A tracked slope mower runs its tracks over polyamide wheel discs, 226 mm across and 34 wide. This part carries one disc on its bearing; we need 1,600 a year. Measure from the disc's inner face. The disc has a 73.9 mm bore, clamping faces at 6.5 and 26 mm, six 7 mm holes on a 94 mm circle, and a 109 mm recess beyond 26.

Inside go a 52 x 7 mm shaft seal from 3 mm and a bearing, 62 x 25.4 mm, from 11 mm; its outer ring turns. A fixed sleeve of 32 mm diameter reaches 2 mm in, followed by a 35 mm seal ring. A cap with a 75 mm bore sits at 34 mm, with three M4 screws on a 97 mm circle. Loads are 3.8 kN radially and 2.5 kN outward at 100 mm radius, in mud and water.

Polyamide creeps under a bearing's press fit, so the seat has to be in metal. I turn the hub from S355, with the seat bored to 61.985 mm because the outer ring turns under load and must sit tight. A shoulder at 11 mm and a circlip groove at 36.4 hold the bearing. The 74 mm barrel leaves 6 mm of wall round it and 4.5 at the groove.

The outward thrust should press the disc onto solid metal, so the 108 mm flange stands on the outer side, 8 mm thick and tapped M6. The thrust acts 46 mm outside the flange's edge and pries with 115 N m, which puts only about 0.5 kN on the farthest screw.

The cap's M4 threads lie between the M6 ones. The barrel runs on to 43 mm and centres the cap. A lip with a 44 mm bore shields the seal from mud. Zinc plating protects the outside; seats and threads are masked.

The part in FreeCAD (millimetres):

```python
"""Wheel hub. Its flange is tapped for the disc's screws and for the cap's."""

import math
import FreeCAD as App
import Part
from FreeCAD import Vector

LEAD_IN = 0.5
JOURNAL_ROOT = 0.5
DISC_W = 34
DISC_BOSS_D = 74
DISC_BOSS_H = 43
DISC_LIP = 3
DISC_LIP_D = 44
BEARING_W = 25.4
BEARING_SEAT_D = 61.985  # M7: the outer rings turn, so they sit tight, and always in steel
SEAL_D = 52
SEAL_RING_L = 9
WHEEL_FLANGE_D = 108
WHEEL_FLANGE_T = 8
WHEEL_PCD = 94
WHEEL_SCREWS = 6
CLIP_GROOVE_D, CLIP_GROOVE_W = 65, 2.15  # DIN 472, 62 x 2
CAP_SCREW_R = 48.5
CAP_SCREWS = 3
SLEEVE_IN = 2
DISC_BEARING = SLEEVE_IN + SEAL_RING_L
DISC_CLIP = DISC_BEARING + BEARING_W


def polar(radius, degrees):
    return radius * math.cos(math.radians(degrees)), radius * math.sin(math.radians(degrees))


def holes(d, spots, z, depth=30):
    """Round holes through the sheet that lies on z."""
    return [Part.makeCylinder(d / 2, depth + 1, Vector(x, y, z - 1)) for x, y in spots]


def turned(profile):
    """Revolves the half section (radius, z) about z."""
    points = [Vector(radius, 0, z) for radius, z in profile]
    face = Part.Face(Part.makePolygon(points + points[:1]))
    return face.revolve(Vector(0, 0, 0), Vector(0, 0, 1), 360)


def clip_groove(seat, z, d, width):
    return turned([(seat - 1, z), (d / 2, z), (d / 2, z + width), (seat - 1, z + width)])


def circle_of(radius, count, first=0):
    return [polar(radius, first + 360 * k / count) for k in range(count)]


def bearing_hub(outside):
    """Makes a hub with the given outer corners: a lip shields the seal, the bearing sits between a shoulder and a circlip, and the boss centres the cap."""
    seat, seal, boss = BEARING_SEAT_D / 2, SEAL_D / 2, DISC_BOSS_D / 2
    body = turned([(DISC_LIP_D / 2, 0), *outside, (boss, DISC_W), (boss, DISC_BOSS_H - 1), (boss - 1, DISC_BOSS_H), (seat + 1, DISC_BOSS_H), (seat, DISC_BOSS_H - 1), (seat, DISC_BEARING),
                   (seal + 0.35, DISC_BEARING), (seal, DISC_BEARING - 1), (seal, DISC_LIP), (DISC_LIP_D / 2, DISC_LIP)])
    return body.cut(clip_groove(seat, DISC_CLIP, CLIP_GROOVE_D, CLIP_GROOVE_W))


WHEEL_FLANGE_Z = DISC_W - WHEEL_FLANGE_T
CAP_SPOTS, WHEEL_SPOTS = circle_of(CAP_SCREW_R, CAP_SCREWS, 90), circle_of(WHEEL_PCD / 2, WHEEL_SCREWS)

barrel, r, e = DISC_BOSS_D / 2, WHEEL_FLANGE_D / 2, LEAD_IN
hub = bearing_hub([(barrel - 1, 0), (barrel, 2), (barrel, WHEEL_FLANGE_Z), (r - e, WHEEL_FLANGE_Z), (r, WHEEL_FLANGE_Z + e), (r, DISC_W - e), (r - e, DISC_W)])
root = [edge for edge in hub.Edges
        if isinstance(edge.Curve, Part.Circle)
        and abs(edge.Curve.Radius - barrel) < 1e-4
        and abs(edge.Curve.Center.z - WHEEL_FLANGE_Z) < 1e-4]
hub = hub.makeFillet(JOURNAL_ROOT, root)
hub = hub.cut(holes(6, WHEEL_SPOTS, WHEEL_FLANGE_Z) + holes(4, CAP_SPOTS, WHEEL_FLANGE_Z))

result = hub
Part.show(result)
```
